At the front end of each stator tooth in a servo motor, the coil has to turn round the iron without touching it. This part goes between them; 12 a motor, 1.2 million a year.

Datum: the tooth's end face, heights away from the stack, radii from the motor axis.

- Tooth: 4.2 mm wide from radius 16 to 23.8, with its shoe inside that and the yoke outside. Teeth are 30° apart.
- Two round pits in the end face, 1.2 across and 0.3 deep, at radii 18 and 25.2.
- Slot films, 0.2 thick, stand 2.5 high along both flanks.
- Coil: up to 2.85 mm thick at the yoke end, about 1.6 at the shoe, wound under tension over this part.
- Rotor: passes at radius 14.6 during assembly.
- Housing: bore 53 mm, free to a height of 6.8.

The winding may reach 120 °C. Wire must stay 2.5 mm from the iron along any surface.

The coil needs a seat and two end stops. A saddle as wide as the tooth lifts the wire 3 mm off the iron; its edges are rounded 0.5, starting where the slot films end. The outer wall is 6.5 high, above the coil's 3 + 2.85 = 5.85. The inner guard is 5.2 high, enough for the thinner end, and starts at radius 15.1, so the rotor passes with 0.5 to spare.

Glass-filled PBT in a flame-retardant grade stands the heat and moulds thin walls quickly. Wall and guard lean 0.6° for the draw.

Two full round pegs would fight over their spacing. The inner one is round, 1.15 mm; the outer has flats that leave it 0.75 along the tooth, so it only stops rotation. Winding tension holds the part down until varnish bonds it to the coil. Both pegs are 0.2 long in pits 0.3 deep, which leaves 0.1 free at their ends. At the full 0.3, a peg a few hundredths too long, or a pit as much too shallow, would prop the part off the tooth.

The wall's back has a flat at radius 25.8. The gate goes there, with 0.7 mm to the housing for its vestige.

The model, in FreeCAD:

```python
"""End insulator."""

import math

import FreeCAD as App
import Part
from FreeCAD import Vector

SLOTS, STATOR_D = 12, 54
TOOTH_W = 4.2
SHOE_R = 16
YOKE_R = 23.8
INTERLOCK_D = 1.2
INTERLOCK_H = 0.3
TOOTH_INTERLOCKS = (18, 25.2)
INSULATOR_D, INSULATOR_H, SADDLE_H, GUARD_R, GUARD_W, GUARD_H = 52.6, 6.5, 3, 15.1, 6.6, 5.2
PEG_PLAY, PEG_RELIEF = 0.05, 0.4  # one interlock places each insulator; the other only keeps it from turning, and is relieved along the tooth
PEG_END_PLAY = 0.1  # the pegs stop short of the pits' floors, so that the insulator seats on the tooth
GATE_FLAT_R = INSULATOR_D / 2 - 0.5  # the front insulator's gate lies on this flat, 0.7 from the housing
LINER_OVERHANG = 2.5
HALF_SLOT = math.radians(180 / SLOTS)
DRAFT = math.tan(math.radians(0.6))


def rectangle(x_min, x_max, width, z):
    y = width / 2
    return [Vector(x_min, -y, z), Vector(x_max, -y, z), Vector(x_max, y, z), Vector(x_min, y, z)]


def closed_polygon(points):
    return Part.makePolygon(points + points[:1])


def drafted_block(bottom, top):
    """A solid with flat sides between two outlines with as many corners."""
    outlines = [bottom, top]
    for i in range(len(bottom)):
        outlines.append([bottom[i - 1], bottom[i], top[i], top[i - 1]])
    faces = [Part.Face(closed_polygon(points)) for points in outlines]
    block = Part.makeSolid(Part.makeShell(faces))
    if block.Volume < 0:
        block.reverse()
    return block


def tooth_sector(inner_x, outer_r, height):
    """One tooth's share of a ring, a little short of its neighbours."""

    def outline(z):
        inset = z * DRAFT
        x_min, x_max = inner_x + inset, STATOR_D / 2
        y_min, y_max = [(x - 0.3) * math.tan(HALF_SLOT) - inset / math.cos(HALF_SLOT) for x in (x_min, x_max)]
        return [Vector(x_min, -y_min, z), Vector(x_max, -y_max, z), Vector(x_max, y_max, z), Vector(x_min, y_min, z)]

    disc = Part.makeCone(outer_r, outer_r - height * DRAFT, height)
    return drafted_block(outline(0), outline(height)).common(disc)


def tooth_insulator():
    """Lies on the tooth's end at z = 0: a wall behind the coil, a saddle under it and a guard toward the rotor."""
    wall = tooth_sector(YOKE_R, INSULATOR_D / 2, INSULATOR_H)

    inset = GUARD_H * DRAFT
    guard = drafted_block(
        rectangle(GUARD_R, SHOE_R, GUARD_W, 0),
        rectangle(GUARD_R + inset, SHOE_R - inset, GUARD_W - 2 * inset, GUARD_H),
    )

    saddle = Part.makeBox(YOKE_R - GUARD_R, TOOTH_W, SADDLE_H, Vector(GUARD_R + 0.5, -TOOTH_W / 2, 0))
    top_edges = [e for e in saddle.Edges if e.CenterOfMass.z > SADDLE_H - 0.01 and e.BoundBox.XLength > 1]
    saddle = saddle.makeFillet(SADDLE_H - LINER_OVERHANG, top_edges)

    return wall.multiFuse([guard, saddle]).removeSplitter()


def make_end_insulator():
    """For the front of a tooth; a round peg and one with flats sit in the pits of the first sheet."""
    peg_d = INTERLOCK_D - PEG_PLAY
    peg_h = INTERLOCK_H - PEG_END_PLAY

    growth = INSULATOR_H * DRAFT
    gate_flat = Part.makeLoft(
        [
            closed_polygon(rectangle(GATE_FLAT_R, GATE_FLAT_R + 1, STATOR_D, 0)),
            closed_polygon(rectangle(GATE_FLAT_R - growth, GATE_FLAT_R + 1 + growth, STATOR_D + 2 * growth, INSULATOR_H)),
        ],
        True,
        True,
    )
    insulator = tooth_insulator().cut(gate_flat)

    round_peg = Part.makeCylinder(peg_d / 2, peg_h, Vector(TOOTH_INTERLOCKS[0], 0, -peg_h))
    flat_peg = Part.makeCylinder(peg_d / 2, peg_h, Vector(TOOTH_INTERLOCKS[1], 0, -peg_h))
    flat_w = peg_d - PEG_RELIEF
    flat_peg = flat_peg.common(
        Part.makeBox(flat_w, TOOTH_W, peg_h, Vector(TOOTH_INTERLOCKS[1] - flat_w / 2, -TOOTH_W / 2, -peg_h))
    )
    return insulator.multiFuse([round_peg, flat_peg]).removeSplitter()


result = make_end_insulator()
Part.show(result)
```
